The rotor of a water meter: twelve jets drive it, and a spindle fixed in its top turns a magnet. Heights are from the chamber floor, on the axis.

- Jets: 4.5 to 23.5 high, 1,186 mm² in all, aimed 23.4 mm off the axis, up to 5.3 m/s.
- Speed: about 14 turns a gallon before drag; some 1,300 rpm at 100 gallons a minute.
- Chamber: 61 mm bore; ribs up to 3 below and down to 46.5 above; a bush ends at 45.1.
- Fixed pivot: 3.55 mm thick up to 19, tip at 24.5. It runs in a sapphire jewel, 4 mm across and 4 long with a blind bore 3 deep, carried by the rotor.
- Spindle: steel, 2 mm, from 28.5 to 60.5.
- The rotor rides up 0.7 mm in use and should weigh almost nothing in water.
- Cold drinking water to 50 C; 20,000 a year.

Polypropylene is slightly lighter than water, so it offsets some of the metal's weight. The piece is moulded round the spindle, which holds it for 15 mm.

The radius sets the speed: 3,785,000 / 1,186 × 23.4 / 29² / 2π = 14.1 turns a gallon at 29 mm, with 1.5 mm left to the chamber. Nine straight vanes meet twelve jets in a pattern that repeats every 120 degrees, so side forces cancel.

The vanes are 39.5 mm high and 2 mm thick at the foot, tapering 0.6 degrees a side for the mould. Stalled at full flow, each takes 34 / 9 = 3.8 N. If only the 19 mm in the jets carried it, the root would see about 7 MPa.

The hub tapers from 9.8 mm. Its bore clears the pivot, then narrows to 3.92 mm to grip the jewel, with over 2 mm of wall round it.

The part in FreeCAD (millimetres):

```python
"""Impeller. Its foot is at z = 0, which is 4 mm above the chamber floor when the rotor rests on its pivot."""

from math import radians, tan

import FreeCAD as App
import Part
from FreeCAD import Vector

IMPELLER_R = 29
IMPELLER_H = 39.5
VANES = 9
JEWEL_D = 4
JEWEL_H = 4
JEWEL_SEAT = 17.5
SPINDLE_D, SPINDLE_IN = 2, 15  # diameter, and the length held in the hub
TIGHT = 0.08
DRAFT = 0.6


def lean(height, angle=DRAFT):
    return height * tan(radians(angle))


def turned(*points):
    """The solid that a half section (r, z) sweeps about z."""
    outline = [Vector(r, 0, z) for r, z in points]
    section = Part.Face(Part.makePolygon(outline + outline[:1]))
    return section.revolve(Vector(0, 0, 0), Vector(0, 0, 1), 360)


def rod(d, z0, z1, draft=0):
    """A round from z0, where it is d across, to z1."""
    return turned((0, z0), (d / 2, z0), (d / 2 - lean(abs(z1 - z0), draft), z1), (0, z1))


def rectangle(length, width, z):
    x, y = length / 2, width / 2
    corners = [(-x, -y), (x, -y), (x, y), (-x, y), (-x, -y)]
    return Part.makePolygon([Vector(cx, cy, z) for cx, cy in corners])


def pad(length, width, z0, z1, draft=DRAFT):
    """A block from z0, where it has its size, to z1."""
    less = 2 * lean(abs(z1 - z0), draft)
    return Part.makeLoft(
        [rectangle(length, width, z0), rectangle(length - less, width - less, z1)],
        True,  # solid
        True,  # ruled
    )


seat = (JEWEL_D - TIGHT) / 2
impeller = rod(9.8, 0, IMPELLER_H, 2)
vane = pad(IMPELLER_R - 3, 2, 0, IMPELLER_H).translated(Vector((IMPELLER_R + 3) / 2, 0, 0))
impeller = impeller.multiFuse(
    [vane.rotated(Vector(0, 0, 0), Vector(0, 0, 1), i * 360 / VANES) for i in range(VANES)]
)
impeller = impeller.cut(
    turned((0, 0), (2.4, 0), (2.2, JEWEL_SEAT - 1), (seat, JEWEL_SEAT), (seat, JEWEL_SEAT + JEWEL_H), (0, JEWEL_SEAT + JEWEL_H))
)
spindle_z = IMPELLER_H - SPINDLE_IN
impeller = impeller.cut(
    turned(
        (0, spindle_z),
        (SPINDLE_D / 2 - 0.2, spindle_z),
        (SPINDLE_D / 2, spindle_z + 0.2),
        (SPINDLE_D / 2, IMPELLER_H + 1),
        (0, IMPELLER_H + 1),
    )
)

result = impeller.removeSplitter()
Part.show(result)
```
